Design the inner link of a bench SCARA arm. Its underside sits on the shoulder shaft's 78 mm flange, with a 30 mm pilot and six M5 threads on a 65 mm circle, the first at 0°, toward the elbow; a 2 mm disc shares their screws. The elbow shaft's 52 mm flange stands on top 225 mm away, with a 24 mm pilot and six M5 threads on a 40 mm circle, from 30°. Two stop blocks with M4 threads 16 mm apart lengthwise sit on top, 179 mm out and 38 mm to either side. An 8 mm stop pin at 0° and an 8 mm sensor flag at 79° sit 46.5 mm from the shoulder axis. The forearm's stop passes 11 mm above the underside. A 0.5 kg load 425 mm out may lower the gripper by 0.2 mm through this link. Hands touch it. Fifty a year.

Stiffness decides this link. Under the passing stop there is room for a 10 mm plate. Taken as 120 mm wide, it lets the gripper sink by 4.9 × (386³ − 226³) / 3 / (69,000 × 10,000) = 0.11 mm. At 6 mm it would be 0.5 mm.

The outline is stretched round two discs, 130 mm at the shoulder and 120 mm at the elbow, and laser-cut from 6061. A plain plate needs no ribs or pockets and weighs about 1.04 kg.

Both pilot bores go right through and are made in one set-up, so the 225 mm holds and the axes stay parallel. The screws for elbow shaft and blocks come from below, in counterbores 5.5 and 4.5 mm deep, so that no head stands out under the link. The pin and the flag are pressed into reamed holes. The outline and the open counterbore rims get a 0.3 mm chamfer for the hands. The lower rim of the 24 mm elbow bore lies open under the link too, and would stay sharp, as the bore's lead-in is at its top: it gets the same 0.3 mm chamfer.

CAD program (build123d, mm):

```python
"""First link."""

import functools
import math
from build123d import *

LINK_LENGTH = 225
SHOULDER_SWING = 100
DOWEL_GRIP = 0.02  # an m6 dowel's hole is reamed so much under size
LEAD_IN = 0.3
EDGE_BREAK = 0.3  # on cut edges that a hand meets
CLEAR = {2: 2.4, 2.5: 2.9, 3: 3.4, 4: 4.5, 5: 5.5, 6: 6.6}
COUNTERBORE = {4: 8, 5: 9.5, 6: 11}
UP = (0, 0, 1)
DOWN = (0, 0, -1)
AHEAD = (1, 0, 0)
LEFT = (0, 1, 0)


def polar(radius, angle):
    return radius * math.cos(math.radians(angle)), radius * math.sin(math.radians(angle))


def circle_of(radius, count, start=0):
    return [polar(radius, start + k * 360 / count) for k in range(count)]


PEDESTAL_D = 130
STOP_R = 46.5
SHOULDER_PIN = (8, 16, 6.5)
LINK_PILOT_D = 30
LINK_T = 10
LINK_ELBOW_D = 120
DISC_SCREW_R = 32.5
DISC_SCREWS = circle_of(DISC_SCREW_R, 6)
BLOCK_AT = (LINK_LENGTH - 46, 38)
BLOCK_HOLES = [(-8, 0), (8, 0)]
BLOCKS = [(BLOCK_AT[0], side * BLOCK_AT[1]) for side in (-1, 1)]
BLOCK_SCREWS = [(x + u, y + v) for x, y in BLOCKS for u, v in BLOCK_HOLES]
FLAG_D, FLAG_AT = 8, polar(STOP_R, 180 - SHOULDER_SWING - 1)  # a sensor under the link sees it from 96 degrees of shoulder swing on, as far as the stop
ELBOW_PILOT_D = 24
ELBOW_HUB_SCREW_R = 20
ELBOW_HUB_SCREWS = circle_of(ELBOW_HUB_SCREW_R, 6, 30)


def at(x, y, z, way=UP):
    """A place whose z axis points along way."""
    return Location(Plane((x, y, z), x_dir=LEFT if way[0] else AHEAD, z_dir=way))


def on(spots, z, way=UP, x=0):
    return [at(x + u, v, z, way) for u, v in spots]


def outline(points, plane=Plane.XY, ease=fillet):
    """A face through corners (x, y); a third value rounds that corner."""
    with BuildSketch(plane) as sketch:
        Polygon(*[p[:2] for p in points], align=None)
        for x, y, size in (p for p in points if len(p) > 2):
            ease(sketch.vertices().sort_by_distance((x, y, 0))[0], size)
    return sketch.sketch


def section(points):
    """Half of a turned piece: corners (diameter, z); a third value chamfers that corner."""
    return outline([(p[0] / 2, *p[1:]) for p in points], Plane.XZ, chamfer)


def hull(discs):
    """The outline that is stretched round discs (x, y, radius), given counter-clockwise."""
    touches = []
    for (x, y, r), (u, v, s) in zip(discs, discs[1:] + discs[:1]):
        angle = math.degrees(math.atan2(v - y, u - x) - math.acos((r - s) / math.hypot(u - x, v - y)))
        touches.append((Vector(x, y) + polar(r, angle), Vector(u, v) + polar(s, angle)))
    with BuildSketch() as sketch:
        with BuildLine():
            for (start, end), (following, _) in zip(touches, touches[1:] + touches[:1]):
                Line(start, end)
                TangentArc(end, following, tangent=end - start)
        make_face()
    return sketch.sketch


@functools.cache
def cutter(*points):
    with BuildPart() as tool:
        revolve(section([(0, 0), *points]), Axis.Z)
    return tool.part


def cut(places, *points):
    with Locations(*places):
        add(cutter(*points), mode=Mode.SUBTRACT)


def holes(places, d, depth):
    cut(places, (d, 0), (d, -depth), (0, -depth))


def seats(places, d, depth):
    """Bores that fit, with a lead-in."""
    cut(places, (d + 2 * LEAD_IN, 0), (d, -LEAD_IN), (d, -depth), (0, -depth))


def counterbored(places, m, depth):
    cut(places, (COUNTERBORE[m], 0), (COUNTERBORE[m], -sunk(m)), (CLEAR[m], -sunk(m)), (CLEAR[m], -depth), (0, -depth))


def sunk(m):
    """Depth of a cap screw's counterbore."""
    return m + 0.5


def edges_broken(blank, seams=()):
    """A blank with the outlines of its top and its bottom chamfered; edges at x = seams would stay square, but this link has none."""
    with BuildPart() as piece:
        add(blank)
        rims = [edge for face in piece.faces().filter_by(Plane.XY) for edge in face.outer_wire().edges()]
        chamfer([edge for edge in rims if all(abs(edge.center().X - x) > 0.01 for x in seams)], EDGE_BREAK)
    return piece.part


def link_blank():
    with BuildPart() as piece:
        extrude(hull([(0, 0, PEDESTAL_D / 2), (LINK_LENGTH, 0, LINK_ELBOW_D / 2)]), LINK_T, UP)
    return piece.part


with BuildPart() as piece:
    add(edges_broken(link_blank()))
    seats([at(0, 0, 0, DOWN)], LINK_PILOT_D, LINK_T)
    holes(on(DISC_SCREWS, LINK_T), CLEAR[5], LINK_T)
    holes([at(STOP_R, 0, LINK_T)], SHOULDER_PIN[0] - DOWEL_GRIP, LINK_T)
    seats(on([FLAG_AT], 0, DOWN), FLAG_D - DOWEL_GRIP, LINK_T)
    seats([at(LINK_LENGTH, 0, LINK_T)], ELBOW_PILOT_D, LINK_T)
    cut([at(LINK_LENGTH, 0, 0, DOWN)], (ELBOW_PILOT_D + 2 * EDGE_BREAK, 0), (ELBOW_PILOT_D, -EDGE_BREAK), (0, -EDGE_BREAK))  # the bore's lower rim lies open to the hands
    for places, m in ((on(ELBOW_HUB_SCREWS, 0, DOWN, LINK_LENGTH), 5), (on(BLOCK_SCREWS, 0, DOWN), 4)):
        counterbored(places, m, LINK_T)
        cut(places, (COUNTERBORE[m] + 2 * EDGE_BREAK, 0), (COUNTERBORE[m], -EDGE_BREAK), (0, -EDGE_BREAK))  # these rims lie open under the link

result = piece.part
```
